Motor leads run inside a drone's arm tubes. Each tube's inner mouth needs a closure that keeps water from travelling along the tube and stops the leads from chafing.
- Tube bore: 37 mm.
- Leads: two silicone wires of about 5.3 mm and one 3 mm screened cable. They are threaded through before any plug is fitted.
- A screw's end stands out into the bore, its flank 9.5 mm inside the mouth of one tube. In the other tube a rivet does the same at 15.5 mm. The closure has to sit in front of them.
- It goes in by hand and can be pulled out for repairs.
- Oil, spray residue and vibration; no load beyond the leads' own weight.
- 16,000 are needed each year.

One flat disc serves both tubes. It is die-cut from 5 mm nitrile sheet, holes included, so it needs no mould.

The disc is 38 mm across in a 37 mm bore, so it seals and holds by its own squeeze. At 5 mm thick it fits in front of the nearer screw, which also keeps it from wandering down the tube.

Each lead has its own round hole, about a tenth smaller than the lead: 4.8 mm for the wires and 2.7 mm for the cable. A shared hole would leave gaps between round leads.

The wire holes are 14 mm apart and the cable's sits above and between them. At least 6.6 mm of rubber remains between any hole and the edge. The pattern is symmetrical, so either face can go in first.

The model, in build123d:

```python
"""Lead bung. It is squeezed into the arm tube's mouth, up to a screw or rivet, and each wire has a round hole of its own"""

from build123d import *

TUBE_BORE = 37
SEAL_STRETCH = 1
BUNG_T = 5
BUNG_HOLES = {"plus": (-7, 2, 4.8), "minus": (7, 2, 4.8), "signal": (0, 11, 2.7)}  # across and up the disc's face (the model's x and y), and diameter, a tenth under the wire's


def circles(d, places=((0, 0),), plane=Plane.XY):
    with BuildSketch(plane) as sketch:
        with Locations(*places):
            Circle(d / 2)
    return sketch.sketch


with BuildPart() as bung:
    extrude(circles(TUBE_BORE + SEAL_STRETCH), BUNG_T)
    for y, z, d in BUNG_HOLES.values():
        extrude(circles(d, [(y, z)]), BUNG_T, mode=Mode.SUBTRACT)

result = bung.part
```
